A service robot signals its turns with two glowing eyes in a dark face, and we want one part that serves both. The face is a 3 mm acrylic sheet, curved to a radius of 900 mm about its upright direction. Each eye is centred 106 mm from the face's centre line. The opening there is a ring, 89 mm outside and 69 inside, split into an upper and a lower arc by a 7 mm bridge, with corners of 3 mm. The shell behind leaves a round hole of 112 mm. An LED board, 100 mm across, must be carried behind the face by two 2.9 mm tapping screws, 23 mm above and below the eye's centre. Single LEDs must not show as dots. The light is amber. We build 300 robots a year, so 600 parts.

Light, fixing and board support fit in one moulding: a cup behind the face, with two raised arcs that fill the slots. Opal amber polycarbonate spreads and colours the light, and is tough enough for the board's screws.

The cup is 104 mm across, so it has a broad ring to bond to the sheet's back and passes the shell's hole. Its front follows the face's curve. The arcs are 0.6 to 0.8 mm smaller than the slots all round and stop 0.2 mm below the face, where they are less likely to be scratched. They are hollow behind, with 2.5 mm at the front, so they light evenly and don't sink.

The rear rim is flat, 28 mm behind the face's crest, and is also the parting. Walls, posts and screw holes taper from there, so the mould opens straight. The sides of the arcs, 3 mm high, and of their hollows would drag on the steel if they were straight, so both narrow toward the front by 1°, or 0.05 mm a side. The curved front lies 10 mm deeper at the eye's outer side, so the gap round the arcs grows from 0.6 mm there to 0.8 mm at the inner side. Turned by 180° the same part fits the other eye, and one mould makes both.

The part in FreeCAD (millimetres):

```python
"""Eye diffuser. Two lit arcs that stand in the face, on a cup that carries the LED board.

The origin is on the face's crest, on its centre line and 166 below the eye's centre; y points up, and z out of the face.
"""

import FreeCAD as App
import Part
from FreeCAD import Vector

WALL = 3
MOULD_WALL = 2.5
BOND = 0.1
FIT = 0.3
FACE_R = 900
EYE_X, EYE_H, EYE_D, EYE_BORE, EYE_GAP = 106, 166, 89, 69, 7
EYE_CUP_D = 104
EYE_DEPTH = 28
EYE_SCREWS = [(0, -23), (0, 23)]
ARC_DRAFT = (-EYE_DEPTH, -0.21), (0, 0.28)  # 1 degree: height, and what it takes off each side; nothing at -16, by the arcs' deepest root


def about(centre, spots):
    return [(centre[0] + u, centre[1] + v) for u, v in spots]


def tapered(d, spot, low, high):
    """A drafted round wall: the circle grown by so much at each of two heights."""
    (z0, grow0), (z1, grow1) = low, high
    return Part.makeCone(d / 2 + grow0, d / 2 + grow1, z1 - z0, Vector(spot[0], spot[1], z0))


def face_body(inset=0):
    """All that lies behind the face, in the face's own frame."""
    return Part.makeCylinder(FACE_R - inset, 600, Vector(0, -150, -FACE_R), Vector(0, 1, 0))


def eye_gap(low, high):
    (z0, grow0), (z1, grow1) = low, high
    x = EYE_X - EYE_D
    half0, half1 = EYE_GAP / 2 + grow0, EYE_GAP / 2 + grow1
    points = [
        Vector(x, EYE_H - half0, z0),
        Vector(x, EYE_H + half0, z0),
        Vector(x, EYE_H + half1, z1),
        Vector(x, EYE_H - half1, z1),
    ]
    profile = Part.Face(Part.makePolygon(points + points[:1]))
    return profile.extrude(Vector(2 * EYE_D, 0, 0))


def arcs_body(shrink):
    """The face's two slots, smaller all round, as a body that narrows toward the front."""
    spot = (EYE_X, EYE_H)
    outside = [(z, -shrink - draft) for z, draft in ARC_DRAFT]
    inside = [(z, shrink + draft) for z, draft in ARC_DRAFT]
    arcs = tapered(EYE_D, spot, *outside)
    arcs = arcs.cut(tapered(EYE_BORE, spot, *inside))
    arcs = arcs.cut(eye_gap(*inside))
    return arcs.makeFillet(3 - shrink, [edge for edge in arcs.Edges if edge.BoundBox.ZLength > 1])


eye = (EYE_X, EYE_H)

chamber = tapered(EYE_CUP_D - 2 * WALL, eye, (-EYE_DEPTH, 0), (0, -0.5))
for spot in about(eye, EYE_SCREWS):
    chamber = chamber.cut(tapered(6, spot, (-EYE_DEPTH, 0), (0, 0.4)))
chamber = chamber.common(face_body(WALL + MOULD_WALL))
chamber = chamber.fuse(arcs_body(2.4)).removeSplitter()
chamber = chamber.common(face_body(MOULD_WALL + 0.2))

part = tapered(EYE_CUP_D, eye, (-EYE_DEPTH, 0), (0, -0.7))
part = part.common(face_body(WALL + BOND))
part = part.fuse(arcs_body(2 * FIT)).removeSplitter()
part = part.common(face_body(0.2))
part = part.cut(chamber)
for spot in about(eye, EYE_SCREWS):
    part = part.cut(tapered(2.4, spot, (-EYE_DEPTH, 0), (14 - EYE_DEPTH, -0.13)))

result = part.removeSplitter()
Part.show(result)
```
